- Turns a rod's 3.3 mm stroke into 5.5 mm of jaw travel at right angles, at a constant ratio. Datum: the pivot, a fixed 4 mm pin.
- Rod: a 3 mm pin that moves vertically on a line 7.8 mm to one side, 1.65 mm above and below pivot height.
- Jaw: a 3 mm pin that moves horizontally 13 mm below the pivot, 2.75 mm to each side. It comes in from below at assembly, out of sight.
- Everything sits in a slot 7 mm wide. An equal lever faces this one across the rod, and both reach into the rod's fork, 4.4 mm wide.
- The jaw leaves a 4 mm slot, its middle 1.7 mm off the centre plane.
- Worst load: 130 N at the rod's pin, 78 N at the jaw's.
- Greased, up to 150 strokes a minute; 2,000 a year.

Two radial slots at right angles give the constant ratio: each pin keeps its straight line, and both travels follow the tangent of the same angle, so jaw to rod stays at 13 to 7.8.

The plate is 3.2 mm thick and lies to one side of the centre plane, so two identical levers pass each other. In the fork the short arm is thinned to 1.8 mm; both together, with the gap between them, take 3.9 of the 4.4 mm. The hub is 6.7 mm long and fills the slot, which keeps the lever upright and the average bore pressure near 6 MPa.

On the thin arm 130 N presses the pin at about 1,330 MPa. That calls for a hard surface, so I mill 16MnCr5, case-harden it to 58 HRC and grind the bore and slot flanks with 0.03 mm of play. The long slot flares by 0.5 mm a side at its mouth to catch the jaw's pin.

The part in build123d (millimetres):

```python
"""Lever. A bell crank about Z: the short arm along +X takes the rod's pin, the long arm along +Y the jaw's."""

import math
from build123d import *

LEAD_IN = 0.3
PIVOT_D = 4
PIVOT_X = 7.8
PIN_D = 3
JAW_STROKE = 5.5
LEVER_ARM = 13  # pivot to the line of the jaw pins
LEVER_W, LEVER_T, LEVER_THIN, LEVER_HUB_L = 7, 3.2, 1.8, 6.7
LEVER_HORN, LEVER_TIP_R, LEVER_ROOT_R = 1.6, 1, 1.6
LEVER_PLAY, LEVER_SLOT_SPARE = 0.03, 0.6
FLARE_L, FLARE_W = 1.3, 0.5  # leads the jaw's pin into the long arm as the jaw is offered up
ROD_STROKE = JAW_STROKE * PIVOT_X / LEVER_ARM
SHORT_ARM_L = math.hypot(PIVOT_X, ROD_STROKE / 2) + LEVER_HORN
LONG_ARM_L = math.hypot(LEVER_ARM, JAW_STROKE / 2) + LEVER_HORN
ON_FLOOR = (Align.CENTER, Align.CENTER, Align.MIN)


def turned(*points):
    """A solid of revolution about Z, from the corners (diameter, z) of its half section."""
    with BuildPart() as piece:
        with BuildSketch(Plane.XZ):
            with BuildLine():
                Polyline([(d / 2, z) for d, z in points], close=True)
            make_face()
        revolve(axis=Axis.Z)
    return piece.part


def through_hole(d, length, mouth=LEAD_IN):
    """A hole centred on the origin, with both mouths chamfered."""
    h, wide = length / 2, d + 2 * mouth
    return turned((0, -h), (wide, -h), (d, mouth - h), (d, h - mouth), (wide, h), (0, h))


r, slot = LEVER_W / 2, PIN_D + LEVER_PLAY
with BuildPart() as lever:
    with BuildSketch() as outline:
        Polygon((-r, -r), (SHORT_ARM_L, -r), (SHORT_ARM_L, r), (r, r), (r, LONG_ARM_L), (-r, LONG_ARM_L), align=None)
        fillet(outline.vertices().group_by(Axis.X)[-1] + outline.vertices().group_by(Axis.Y)[-1], LEVER_TIP_R)
        fillet(outline.vertices().sort_by_distance((r, r, 0))[0], LEVER_ROOT_R)
        fillet(outline.vertices().sort_by_distance((-r, -r, 0))[0], r)
        SlotCenterPoint((SHORT_ARM_L, 0), (PIVOT_X - LEVER_SLOT_SPARE, 0), slot, mode=Mode.SUBTRACT)
        SlotCenterPoint((0, LONG_ARM_L), (0, LEVER_ARM - LEVER_SLOT_SPARE), slot, mode=Mode.SUBTRACT)
        chamfer([v for v in outline.vertices().group_by(Axis.X)[-1] if math.isclose(abs(v.Y), slot / 2)], LEAD_IN)
        mouth, throat = slot / 2 + FLARE_W, LONG_ARM_L - FLARE_L
        Polygon((slot / 2, throat), (mouth, LONG_ARM_L), (-mouth, LONG_ARM_L), (-slot / 2, throat), align=None, mode=Mode.SUBTRACT)
    extrude(amount=LEVER_T)
    Cylinder(r, LEVER_HUB_L, align=ON_FLOOR)
    # the short arm is thinned to share the fork with the other lever's
    with Locations((r, 0)):
        Box(SHORT_ARM_L, 2 * LONG_ARM_L, LEVER_T - LEVER_THIN, align=(Align.MIN, Align.CENTER, Align.MIN), mode=Mode.SUBTRACT)
    with Locations((0, 0, LEVER_HUB_L / 2)):
        add(through_hole(PIVOT_D + LEVER_PLAY, LEVER_HUB_L), mode=Mode.SUBTRACT)

result = lever.part
```
